An ultrasonic probe shoe must lie flat on pipes and welds, so it hangs in a gimbal. Design the ring between shoe and fork; 40 a year.

Datum is the crossing of the two tilt axes, 9 mm above the steel. The shoe pivots about x and the fork's toes about y, and both end in faces 25.2 mm from the datum. Flanged bushes stand 0.75 mm out from those faces. The pivots are M4 screws with 3 mm pin tips. One more such screw on each axis, 9 mm beside the pivot, acts as tilt stop: at y = 9 on the +x side and x = −9 on the +y side.

The shoe tilts 10 degrees against the ring. When parked, the ring rises past the lower edge of a plate at y = 31, and the arm may have 0.75 mm of side play. If the shoe hits a lug, 391 N acts along y. Water runs over everything.

A square ring suits two crossed axes. Inside it measures 52 mm, which leaves 0.05 mm beside each bush flange. Walls of 4.5 mm give the M4 screws enough thread, and the outside comes to 61 mm, 0.5 mm short of the plate.

The lug load sets the height. One side takes 391 N in its middle over a 56.5 mm span. At 13 mm high, less the 4 mm hole and the bevelled rims, the stress lies between about 103 MPa with fixed ends and 205 MPa with free ends. 6061-T6 yields at 276.

Most of the height lies above the pivots, from −4 to +9, because the steel is near. At 10 degrees of tilt a square lower edge would dip 0.2 mm into it. The 1.5 mm bevel just clears. The 1 mm chamfer on the top rim leads the ring past the plate when side play has used up the gap.

It is milled from a block and anodised.

The part in CadQuery (millimetres):

```python
"""Gimbal frame."""

import cadquery as cq

GIMBAL_HALF = 30.5
GIMBAL_WALL = 4.5
GIMBAL_BEVEL = 1.5
GIMBAL_LOW, GIMBAL_TOP = -4, 9  # about its pivots
GIMBAL_LEAD_IN = 1  # leads the gimbal past the arm plate's lower edge as the shoe is parked, wherever the arm's play has put it
TILT_PIN_R = 9
GIMBAL_IN = GIMBAL_HALF - GIMBAL_WALL
PX = (1, 0, 0)
NX = (-1, 0, 0)
PY = (0, 1, 0)
NY = (0, -1, 0)


def block(half, radius):
    """A square block of the gimbal's height with rounded upright edges."""
    return (
        cq.Workplane("XY", origin=(0, 0, GIMBAL_LOW))
        .rect(2 * half, 2 * half)
        .extrude(GIMBAL_TOP - GIMBAL_LOW)
        .edges("|Z")
        .fillet(radius)
    )


SHOE_PIVOTS = [((GIMBAL_HALF, 0, 0), PX), ((-GIMBAL_HALF, 0, 0), NX), ((GIMBAL_HALF, TILT_PIN_R, 0), PX)]
FORK_PIVOTS = [((0, GIMBAL_HALF, 0), PY), ((0, -GIMBAL_HALF, 0), NY), ((-TILT_PIN_R, GIMBAL_HALF, 0), PY)]

frame = (
    block(GIMBAL_HALF, 7)
    .faces("<Z")
    .edges()
    .chamfer(GIMBAL_BEVEL)
    .faces(">Z")
    .edges()
    .chamfer(GIMBAL_LEAD_IN)
    .cut(block(GIMBAL_IN, 3.2))
)
for spot, way in SHOE_PIVOTS + FORK_PIVOTS:
    hole = cq.Workplane(cq.Plane(origin=spot, normal=way)).circle(4 / 2).extrude(-GIMBAL_WALL)  # M4
    frame = frame.cut(hole)

result = frame
```
